The two rails of a lifting mast's moving stage stand 431 mm apart and need a brace near their lower ends, which are 83 mm above the floor when the mast is down. Fixed cross-members pass 2.5 mm behind the rails' back faces, and the carriage's chain studs come within 18.5 mm ahead of those faces. The same brace must trip an end-of-travel switch: its sensing face is 2.5 mm behind the rails' back faces and 2,085 mm above the floor, its range is 8 mm, and it should respond about 30 mm before the full rise of 1,912 mm and stay on to the end. One goes into each of 200 trucks a year.

The brace has to be thin from front to back, tall enough to keep the rails square, and flat toward the switch. A piece of S355 flat bar, 120 × 8 mm, does all three. It is sawn to 431 mm and welded between the rails, flush with their back faces.

There it runs 2.5 mm from the switch, well within the 8 mm range, and stays 10.5 mm clear of the chain studs. It starts at the rails' lower ends, so its top edge is 203 mm up with the mast down. That edge reaches the switch after 2,085 − 203 = 1,882 mm of rise, 30 mm before the end. At full rise the bar spans 1,995 to 2,115 mm, so the switch still sees it. It needs no holes or machining.

The model, in FreeCAD:

```python
"""Inner tie. x runs forward from the rails' back faces, z up from their lower ends, which are 83 above the floor with the mast down."""

import FreeCAD as App
import Part
from FreeCAD import Vector

INNER_Y = 253
INNER_W = 75
INNER_TIE_H = 120
INNER_TIE_T = 8

tie_y = INNER_Y - INNER_W / 2
tie = Part.makeBox(INNER_TIE_T, 2 * tie_y, INNER_TIE_H, Vector(0, -tie_y, 0))

result = tie
Part.show(result)
```
